- Friction brake in the pivots of a swing-up hood, so that it stays at any angle. One lies on each face of the two hood frames: four a machine, 400 a year.
- Datum: pivot axis, in mm.
- The frame is polished aluminium with a 14 hole on the axis. It swings 85°.
- An 11.95 axle runs through. A fixed 8 mm pin, parallel to it at radius 15, passes through the whole stack; the frame clears it by a curved slot, 8.4 wide and 88° long between end centres. This part must not turn with the frame.
- Disc springs press the stack together with 250 N.
- Wanted from each face: at least 0.7 N·m, steady, without oil.
- From radius 23.9 outward the frame has a hole for a spring's leg, which must stay free.
- Up to 3 thick. Life 100,000 openings, at 15 to 35 °C.

Dry, steady friction against aluminium points to phenolic laminate. The washer is routed from 2 mm sheet, and its holes are drilled in a jig.

The outside is 44 mm, which ends 1.9 mm short of the spring leg's hole. A large washer pays twice: the mean friction radius comes to 15.6 mm, and the pressure stays low, about 250 N / 1,100 mm² = 0.23 MPa beside the frame's slot. With a friction of 0.25 each face gives 250 x 15.6 x 0.25 = 0.97 N·m, above the 0.7 asked.

An 8.2 mm hole at radius 15 fits over the fixed pin, so all sliding happens at the frame. The 12.3 mm bore clears the axle by 0.35 mm. Once the washer has shifted through that play, pin and axle hold it against the torque together, with at most 0.97 N·m / 15 mm = 65 N each.

Over its life the frame rubs along about 4.6 km. Wear and the drift of friction over that distance are to be tested.

The model, in build123d:

```python
"""Friction washer, the same for both faces of the frame."""

from build123d import *

WAY = {"+X": (1, 0, 0), "-X": (-1, 0, 0), "+Y": (0, 1, 0), "-Y": (0, -1, 0), "+Z": (0, 0, 1), "-Z": (0, 0, -1)}


def on(side, level, spots):
    """Places on a face that looks toward side; each spot gives the two other coordinates."""
    k = "XYZ".index(side[1])
    x, y, z = WAY[side]
    return [Plane((*s[:k], level, *s[k:]), x_dir=(abs(z) - y, x, 0), z_dir=(x, y, z)).location for s in spots]


WASHER = (44, 12.3, 2)
PIN_R = 15
PIN_D = 8


def disc(d, low, high, mode=Mode.ADD):
    with Locations((0, 0, (low + high) / 2)):
        Cylinder(d / 2, high - low, mode=mode)


def drill(places, d, depth=None):
    with Locations(places):
        Hole(d / 2, depth)


def make_ring(outside, bore, height):
    """A flat ring."""
    with BuildPart() as p:
        disc(outside, 0, height)
        Hole(bore / 2)
    return p.part


with BuildPart() as p:
    add(make_ring(*WASHER))
    drill(on("+Z", 0, [(0, PIN_R)]), PIN_D + 0.2)

result = p.part
```
